Job: tie the front and rear legs on the right of a drone's landing gear, and carry one side of the pump tray.

Datum: machine centre in the plane of the arms; x right, y forward, z up, in mm.
- The rear leg's axis passes through (184.4, −155.3, −255.0), the front leg's through (188.7, 308.0, −240.1). Both legs are 22 mm tubes.
- At each end a plug bears on the leg. Its shoulder, 20 mm across, stands 15 mm from the leg's axis, and its spigot is 16.8 mm across and 14 mm long.
- The tray's clamp is bored 20 mm, 40 mm long, centred at (147, 8, −264), and lies along y.
- The tray weighs up to 1 kg. The skid carries half of a 50 kg machine and lands at up to 0.8 m/s.
- Spray and mud; 400 a year.

The clamp wants a straight 20 mm bar along y, but the legs stand some 40 mm further out. One tube with two bends does both jobs without a welded joint.

The tube is 20 × 1.5 mm in 6061. Its 17 mm bore takes the plugs' spigots. Even the skid's whole standing share of 245 N, up to 47 mm off the line between the legs, would give only 245 × 47 / 375 mm³ = 31 MPa, so the sizes of the clamp and the plugs decide the section.

The middle runs at x = 147, z = −264, with its corners at y = −120 and 268. Bends of 40 mm radius, twice the diameter, leave about 20 mm straight at the rear end and 29 mm at the front, enough for the 14 mm spigots.

The tube is bent in the T4 temper, solution treated but not yet aged, and then aged to T6, as hardened tube might crack in the bend. Annealed tube won't do, as ageing alone doesn't harden it. Anodising follows.

The model, in build123d:

```python
"""Right brace."""

from build123d import *

ARM_HEIGHT = 575
ROTOR_CIRCLE = 1885
FRONT_HEADING, REAR_HEADING = 63, 67
HEADINGS = (0, FRONT_HEADING, 180 - FRONT_HEADING, 180, 180 + REAR_HEADING, 360 - REAR_HEADING)
ARMS = range(6)
FRONT_ARMS = (1, 2)
ROOT_LONG, ROOT_FRONT = 755, 655  # from the motor to the middle of the root clamps
PLATE_T, FRAME_GAP = 2, 45
FRAME_TOP = FRAME_GAP / 2 + PLATE_T
LEG_D = 22
LEG_WALL = 1.5
FOOT_D = 36
SKID_Z = FOOT_D / 2 - ARM_HEIGHT
SKID_REAR, SKID_FRONT, LEG_KNEE, LEG_NECK = (261, -225, SKID_Z), (276, 427, SKID_Z), (192, -187, -410), -88
BRACE_D, BRACE_BEND, BRACE_X, BRACE_Z, BRACE_YS = 20, 40, 147, -264, (-120, 268)
PLUG_HEAD = 6
PLUG_COPE = 2


def handed(point, side):
    x, y, z = point
    return Vector(side * x, y, z)


def root_of(k):
    return ROOT_FRONT if k in FRONT_ARMS else ROOT_LONG


MOTOR_AT = [Rot(0, 0, 60 * k) * Pos(ROTOR_CIRCLE / 2, 0, 0) * Rot(0, 0, HEADINGS[k] - 60 * k) for k in ARMS]
ROOT_AT = [MOTOR_AT[k] * Pos(-root_of(k), 0, 0) for k in ARMS]


def leg_path(side):
    rear, front, knee = Vector(SKID_REAR), Vector(SKID_FRONT), Vector(LEG_KNEE)
    along = (front - rear).normalized()
    front_knee = knee + along * 2 * ((rear + front) / 2 - knee).dot(along)
    a, b = ROOT_AT[5].position, ROOT_AT[1].position
    top, neck = Vector(0, 0, -FRAME_TOP), Vector(0, 0, LEG_NECK)
    return [handed(p, side) for p in (a + top, a + neck, knee, rear, front, front_knee, b + neck, b + top)]


def brace_seats(side):
    """For the rear and the front end of a brace: the point on the leg's axis, and the way from there to the brace's bend."""
    path, seats = leg_path(side), []
    for y, (a, b) in zip(BRACE_YS, (path[1:3], path[5:7])):
        bend, along = Vector(side * BRACE_X, y, BRACE_Z), (b - a).normalized()
        at = a + along * (bend - a).dot(along)
        seats.append((at, (bend - at).normalized()))
    return seats


def brace_path(side):
    (a, u), (b, v) = brace_seats(side)
    reach = LEG_D / 2 + PLUG_HEAD - PLUG_COPE
    return [a + u * reach, *[Vector(side * BRACE_X, y, BRACE_Z) for y in BRACE_YS], b + v * reach]


points = brace_path(1)
bend = BRACE_BEND
d = BRACE_D
wall = LEG_WALL

with BuildPart() as tube:
    with BuildLine() as path:
        FilletPolyline(*points, radius=bend)
    with BuildSketch(Plane(points[0], z_dir=Vector(points[1]) - Vector(points[0]))):
        Circle(d / 2)
        if wall:
            Circle(d / 2 - wall, mode=Mode.SUBTRACT)
    sweep(path=path.wire())

result = tube.part
```
